Inside a turning hose reel, a block of 56 × 56 × 36 mm joins air and wires to the hose, and this part holds it on the reel's disc. With the reel's axis and the disc's inner face as zero, the block's mounting face is parallel to the axis and 36 mm below it, the block's middle lies 115 mm from the disc, and its two M5 threads are 36 mm apart along the axis and 12 mm to one side; two M6 screws that also hold the shaft pass through the disc 19.1 mm below the axis and 19.1 mm to each side. Air tube and lead run along the axis from an 18.5 mm bore that must stay open, the block and its hose load the part with up to 40 N in any direction, and 100 are needed a year for wet sites.

The disc and the block's seat stand square to each other, so this is one angle: laser cut from 3 mm stainless 304 and folded once.

The foot lies on the disc under the two M6 screws. It stops 8 mm below the axis and is notched between the screws, which keeps its metal more than 15 mm from the axis and clear of the bore. The arm runs 150 mm into the cage, just past the block's far end, with the block on the side toward the axis.

The foot is weakest at its screws, where notch and holes leave about 30 mm of its 60 mm width. If the block is pulled toward the axis, 40 N at 114 mm bend it there with 4,560 / 45 = 101 MPa, about half the steel's yield. Toward the tip the arm tapers to 44 mm. The M5 screws come from outside, where nothing covers them.

The model, in build123d:

```python
"""Splitter bracket. Its foot shares the hub's two lower screws; z points into the cage."""

import math
from build123d import *

SHAFT_PCD = 54
BRACKET_T, BRACKET_W, BRACKET_REACH, BRACKET_DROP = 3, 60, 150, 36
SPLITTER_AT = 115
SPLITTER_BOLTS = 36
CLEAR = {2: 2.2, 2.5: 2.8, 3: 3.4, 4: 4.5, 5: 5.5, 6: 6.6, 8: 9}
Y = Vector(0, 1, 0)


def sin(degrees):
    return math.sin(math.radians(degrees))


def cos(degrees):
    return math.cos(math.radians(degrees))


def ring_of(radius, count, first=0):
    return [(radius * cos(first + 360 * k / count), radius * sin(first + 360 * k / count)) for k in range(count)]


def outline(points, plane=Plane.XY):
    """A polygon; a third number rounds that corner."""
    with BuildSketch() as sketch:
        Polygon(*[p[:2] for p in points], align=None)
        for x, y, radius in (p for p in points if len(p) == 3):
            fillet(sketch.vertices().sort_by_distance((x, y, 0))[0], radius)
    face = sketch.sketch.face()
    return plane * (face if face.normal_at().Z > 0 else -face)


def half_section(points):
    """(radius, height) round the section of a turned piece; a third number chamfers that corner."""
    corners = []
    for before, here, after in zip(points[-1:] + points[:-1], points, points[1:] + points[:1]):
        spot = Vector(*here[:2])
        cut = [spot + (Vector(*other[:2]) - spot).normalized() * here[2] for other in (before, after)] if len(here) == 3 else [spot]
        corners += [(p.X, p.Y) for p in cut]
    return outline(corners, Plane.XZ)


def bore(spots, toward, profile):
    """Cuts holes of that half section (radius, depth) from each spot, in the direction toward."""
    tool = Solid.revolve(half_section([(0, 0), *profile]), 360, Axis.Z)
    add([Plane(spot, z_dir=toward) * tool for spot in spots], mode=Mode.SUBTRACT)


def drill(spots, toward, d, depth, sink=None, counterbore=None):
    mouth = [(sink / 2, 0), (d / 2, (sink - d) / 2)] if sink else [(d / 2, 0)]
    if counterbore:
        mouth = [(counterbore[0] / 2, 0), (counterbore[0] / 2, counterbore[1]), (d / 2, counterbore[1])]
    bore(spots, toward, [*mouth, (d / 2, depth), (0, depth)])


def fold(start, end, thickness, angle, on=Plane.XY, radius=None):
    """Adds the bend at a sheet's edge, and gives the plane that the flange lies on: x along the edge, y outward (left of start to end)."""
    a, b, radius = on.from_local_coords(start), on.from_local_coords(end), radius or thickness
    along, up = (b - a).normalized(), on.z_dir
    axis = Axis(a + up * (thickness + radius if angle > 0 else -radius), along if angle > 0 else -along)
    edge = Face(Wire.make_polygon([a, b, b + up * thickness, a + up * thickness]))
    add(Solid.revolve(edge, abs(angle), axis))
    turned = lambda point: Vector(Vertex(point).rotate(axis, abs(angle)))
    return Plane(turned(a), x_dir=along, z_dir=turned(a + up) - turned(a))


half, edge = BRACKET_W / 2, -BRACKET_DROP + BRACKET_T
with BuildPart() as bracket:
    extrude(outline([(-half, edge), (half, edge), (half, -8, 5), (13, -8, 3), (9, -19, 4), (-9, -19, 4), (-13, -8, 3), (-half, -8, 5)]), BRACKET_T)
    with Locations(*ring_of(SHAFT_PCD / 2, 4, 45)[2:]):
        Hole(CLEAR[6] / 2)
    arm = fold((half, edge), (-half, edge), BRACKET_T, 90)
    extrude(outline([(0, 0), (BRACKET_W, 0), (BRACKET_W - 8, BRACKET_REACH - 2 * BRACKET_T, 8), (8, BRACKET_REACH - 2 * BRACKET_T, 8)], arm), BRACKET_T)
    drill([(-12, -BRACKET_DROP, SPLITTER_AT + way * SPLITTER_BOLTS / 2) for way in (-1, 1)], -Y, CLEAR[5], BRACKET_T)

result = bracket.part
```
